Pulled out of a switch's handle, this part takes padlocks and locks both handle and cover. Heights count from the hub's front face, distances from the shaft's axis.

- Handle: front wall from 59.7 to 63.5, with a window for a tab 24 x 16 from 0 to 24 mm right. Pull 15 mm.
- Hub: slots 17.3 x 4.9 on both sides, from 18.6 mm out; between them it stands 9.6 high.
- Fixed bezel plate: from -11.5 to -8.5. Slots from 18.5 to 27 mm out follow the turning handle; only at OFF do notches reach 36 mm.
- Lock bolt: on the right at height -4, its tail 21.5 mm out. It must be pushed inward 2.5 mm, and be free again with the slide home.
- Return spring: 10 mm wide, 34 mm right, under the front wall.
- Two 6 mm shackles; 50 N m on a padlocked handle.
- Insulating; hosed down.

All the jobs lie in one plane, so the slide is a flat profile 4.5 mm thick, injection moulded in PA6-GF30 and parted along its middle. Only the tab is wider.

Two legs straddle the hub's middle and end in hooks that reach 35.5 mm out. At rest the hooks lie below the bezel plate. Pulled out, they stand in its notches; at any other angle there is no notch, and the slide stays in. At 50 N m each hook bears about 800 N on 8.5 x 3 mm, some 31 MPa.

The right leg has a recess beside the bolt's tail. Below it a ramp, 2.6 mm over 6.5 mm of height, pushes the bolt in during the pull. Back home, the recess frees it.

A slot 17 x 8 mm under the tab comes clear of the handle at full pull and takes both shackles. A shoulder then stops against the front wall. A ledge with a tapered peg carries the spring.

CAD program (build123d, mm):

```python
"""Padlock slide. Pulled out at OFF, it bares a slot for padlocks, draws its two hooks into the bezel's notches, and drives the lock bolt in by a ramp.
X runs along the handle, Y out of it."""

from build123d import *

DRAFT = 1
ROOT_R = 1
PLAY = 0.2  # a side, round what sits or runs in a moulding
SNUG = 0.1  # a side, round what a moulding locates
END_PLAY = 0.4  # lengthwise, for what lies between two pieces
SIDES = (-1, 1)
DEPTH = 201
OVERALL_DEPTH = 299
BEZEL_H = 34
RECESS_Z = 26
RECESS_FLOOR = 3
HANDLE_Z = BEZEL_H + 0.5
HANDLE_H = OVERALL_DEPTH - DEPTH - HANDLE_Z
HANDLE_ROOF = 3.8
ROOF_Z = HANDLE_H - HANDLE_ROOF
BOLT_Z = 30.5
BOLT_STROKE = 2.5
BOLT_RECESS = 8
BOLT_RAMP_L = 6.5
TAB_L = 24
TAB_W = 16
TAB_T = 3
SLIDE_T, SLIDE_LIFT, SLIDE_STOP_W, SLIDE_LEDGE_Z, SLIDE_KNEE_Z, SLIDE_YOKE_Z = 4.5, 15, 4, 33, 10, 19
LEG_X = 19
YOKE_X = 24
HOOK_X = 26.5
HOOK_END = 35.5
HOOK_GAP = 1
SHACKLE_SLOT = (17, 8)
SLIDE_SPRING_X = 34
SLIDE_SPRING_D = 10
SPRING_PEG_L = 5
SPRING_PEG_ROOT = 6.8
SPRING_PEG_TIP = 5.6


def rect(w, h, r=0, at=((0, 0),), turn=0):
    with BuildSketch() as sketch:
        with Locations(*at):
            RectangleRounded(w, h, r, turn) if r else Rectangle(w, h, turn)
    return sketch.sketch


def outline(*corners, r=0):
    with BuildSketch() as sketch:
        with BuildLine():
            Polyline(*corners, close=True)
        make_face()
        if r:
            fillet(sketch.vertices(), r)
    return sketch.sketch


def pad(sketch, z0, z1, taper=0, mode=Mode.ADD):
    """Extrudes the sketch from z0 to z1; with a taper it narrows toward z1, with a negative one it widens."""
    neutral = Plane((0, 0, z0), z_dir=(0, 0, z1 - z0))
    solids = extrude(Pos(0, 0, z0) * sketch, abs(z1 - z0), dir=neutral.z_dir, mode=Mode.PRIVATE).solids()
    if taper:
        solids = [s.draft(s.faces().filter_by(Plane.XY, reverse=True), neutral, taper) for s in solids]
    add(solids, mode=mode)


def both_sides(half):
    """A line that is symmetric about X = 0, from its right half."""
    return [(-x, y) for x, y in reversed(half)] + half


hook = RECESS_Z - RECESS_FLOOR - HANDLE_Z - HOOK_GAP
toe, stop, tab = hook - SLIDE_LIFT - HOOK_GAP, ROOF_Z - SLIDE_LIFT, HANDLE_H - PLAY - TAB_T / 2
ledge, shoulder = SLIDE_SPRING_X + SLIDE_SPRING_D / 2, TAB_L + SLIDE_STOP_W
tail = [(0, SLIDE_YOKE_Z), (-YOKE_X, SLIDE_YOKE_Z), (-YOKE_X, -SLIDE_LIFT - END_PLAY), (-HOOK_END, -SLIDE_LIFT - END_PLAY), (-HOOK_END, toe), (-LEG_X, toe)]
back, (low, high) = LEG_X + BOLT_STROKE + SNUG, (BOLT_Z - HANDLE_Z + s * BOLT_RECESS / 2 for s in SIDES)
arch = [*both_sides([(LEG_X, SLIDE_KNEE_Z)]), (LEG_X, high + BOLT_STROKE), (back, high), (back, low), (LEG_X, low - BOLT_RAMP_L)]
foot = [(LEG_X, toe), (HOOK_END, toe), (HOOK_END, hook), (HOOK_X, hook), (HOOK_X, 0), (ledge, 0), (ledge, SLIDE_LEDGE_Z)]
peg = [(SLIDE_SPRING_X - x, SLIDE_LEDGE_Z + y) for x, y in both_sides([(SPRING_PEG_TIP / 2, SPRING_PEG_L), (SPRING_PEG_ROOT / 2, 0)])]
head = [(shoulder, SLIDE_LEDGE_Z), (shoulder, stop), (TAB_L, stop), (TAB_L, tab), (0, tab)]
with BuildPart() as slide:
    with BuildSketch():
        add(outline(*tail, *arch, *foot, *peg, *head, r=ROOT_R / 2))
        with Locations((TAB_L / 2, HANDLE_H - SLIDE_LIFT + SHACKLE_SLOT[1] / 2)):
            SlotOverall(*SHACKLE_SLOT, mode=Mode.SUBTRACT)
    extrude(amount=SLIDE_T / 2, both=True)
    for s in SIDES:
        pad(rect(TAB_L, TAB_T, at=[(TAB_L / 2, tab)]), 0, s * TAB_W / 2, DRAFT)

result = slide.part
```
